Two status lamps sit inside a drive, about 18 mm behind the front of its carrier. This part brings the light of one lamp forward to the aisle.

Positions are along the pipe's straight axis, from the front face of the carrier's frame, forward positive (mm).

- Drive: front wall from -2.5 to -1.3, with a slot 2 wide; the lamp is just behind it.
- Frame: 1.9 mm hole, from -1 to 0.
- Earthing strip: 1.7 mm hole, from 0 to 0.15.
- Bezel face: 2.3 mm hole, from 8.9 to 10.1.
- Latch housing: front wall from 14.0 to 15.1, with a 1.7 mm hole; nothing may stand out of it.
- The pipe must not fall out either way, and is put in from behind before the strip and frame.
- The second pipe runs 3.6 beside it.
- Up to 70 °C. Two per carrier, 400,000 a year.

The holes at both ends are smaller than the one in the middle, so the pipe can hold itself without glue or clips. Its body is 2 mm thick and 13.55 mm long. Both ends step down to 1.4 mm, and the shoulders are caught between the strip and the housing's wall, with 0.3 mm of play in all.

The tail is 2.9 mm long and reaches through the drive's front wall, close to the lamp, so little light is lost into the case or to the neighbouring pipe. The nose is 1.1 mm long and ends about 0.15 mm inside the housing's front.

Clear polycarbonate carries the light and stands 70 °C. The pipe is moulded in polished halves that part along its axis, and gated on the side of the body to keep both end faces clear. Small chamfers of 0.2 mm help the ends into their holes.

The model, in CadQuery:

```python
"""Light pipe. Its shoulders lie between the earthing strip and the housing's front wall; its tail reaches into the drive, close to the lamp.
Origin: middle of the rear shoulder, 0.3 ahead of the frame's front face when the play is shared evenly. z runs forward."""

import cadquery as cq

foil_t = 0.15
housing_y = 15.1
housing_wall = 1.1
pipe_d, pipe_end_d, pipe_end_ls, pipe_play = 2, 1.4, (2.9, 1.1), 0.3

body_l = housing_y - housing_wall - foil_t - pipe_play
pipe = (
    cq.Workplane("XY", origin=(0, 0, -pipe_end_ls[0]))
    .circle(pipe_end_d / 2)
    .extrude(body_l + sum(pipe_end_ls))
    .edges("%CIRCLE")
    .chamfer(0.2)
    .union(cq.Workplane("XY").circle(pipe_d / 2).extrude(body_l))
)

result = pipe
```
